Design the repeating cladding panel for the side and rear walls of a garden shed, 200,000 a year. It is screwed to a flat base rail and a flat top angle, whose pilot holes lie 1661 mm apart in height, at x = 0, 152 and 456 mm. The wall runs from a ledge 14 mm below the lower screws to a roof frame 1671 mm above them.

Panels lap in series. At x = 456 the next sheet offers a flat, from x = 447 to 494, to be covered; at x = 0 the previous sheet covers this one as far as x = 9. Each lap also takes an M4 bolt at mid-height. The ledge leaves 27 mm of depth outward. Wind presses with 250 N/m², in rain and sun, and the kit must stay light.

Wind bends the panel over 1661 mm with nothing behind it, so the stiffness has to come from its shape. Three square ribs 12 mm deep, with crests and valleys both 76 mm wide, give about 1900 mm⁴ per 152 mm pitch. The bending stress is then about 41 MPa in steel that yields near 220. That leaves room for the wide, thin flats, which buckle early.

This allows galvanised sheet of only 0.35 mm, roll-formed and painted. The panel is 1681 mm long, with its end screws 10 mm in.

All screws sit in valleys, flat on the frame. The last valley is raised by one sheet thickness, so it lies on the next panel without forcing it. Each edge runs 9 mm past its lap screws. Eight 4.8 mm holes are punched in the flat: three along each lap and two in the valley at 152 mm.

The part in CadQuery (millimetres):

```python
"""Wall panel. Here x runs up the panel from its mid-height, y is the brief's x, and z points outward from the frame."""

import cadquery as cq

PANEL_T = 0.35
CLEAR_D = 4.8  # holes for ST4.2 tapping screws and M4 bolts
BAND = 76
WALL_DEPTH = 12
LAP = 9
COVER = 6 * BAND  # three ribs a panel
WALL_FOOT, WALL_TOP = 54, 1735
WALL_H = WALL_TOP - WALL_FOOT
SCREW_IN = 10  # from a panel's ends to its screws

PANEL_ENDS = [WALL_H / 2 - SCREW_IN, -(WALL_H / 2 - SCREW_IN)]


def webs(ys):
    """The corners of a wall section that rises and falls at each y. A valley that laps over its neighbour is lifted."""
    crest = WALL_DEPTH - PANEL_T
    levels = [0, crest, 0, crest, 0, crest, PANEL_T]
    return [(y, z) for y, step in zip(ys, zip(levels, levels[1:])) for z in step]


def bend(profile, line):
    """Draw along the line with its square corners rounded. The metal lies to its left."""
    for a, b, c in zip(line, line[1:], line[2:]):
        corner = cq.Vector(*b)
        into = (corner - cq.Vector(*a)).normalized()
        out = (cq.Vector(*c) - corner).normalized()
        radius = 2 * PANEL_T if into.cross(out).z > 0 else PANEL_T
        start, end = corner - into * radius, corner + out * radius
        profile = profile.lineTo(start.x, start.y).tangentArcPoint((end.x, end.y), relative=False)
    return profile.lineTo(*line[-1])


PANEL_WEBS = [(i + 0.5) * BAND for i in range(6)]
LAP_ROW = [*PANEL_ENDS, 0]  # a screw at each end, and a bolt half way up
PANEL_HOLES = [(x, 0) for x in LAP_ROW] + [(x, 2 * BAND) for x in PANEL_ENDS]
clear = PANEL_HOLES + [(x, COVER) for x in LAP_ROW]

# The two faces of the sheet in (y, z)
line = [(-LAP, 0), *webs(PANEL_WEBS), (COVER + LAP, PANEL_T)]
far_webs = [y + (PANEL_T if i % 2 else -PANEL_T) for i, y in enumerate(PANEL_WEBS)]
far = [
    (-LAP, PANEL_T),
    *[(y, z + PANEL_T) for y, z in webs(far_webs)],
    (COVER + LAP, 2 * PANEL_T),
]

profile = bend(cq.Workplane("YZ").moveTo(*line[0]), line)
profile = bend(profile.lineTo(*far[-1]), far[::-1]).close()
piece = profile.extrude(WALL_H / 2, both=True)

holes = cq.Workplane("XY").pushPoints(clear).circle(CLEAR_D / 2).extrude(2, both=True)

result = piece.cut(holes)
```
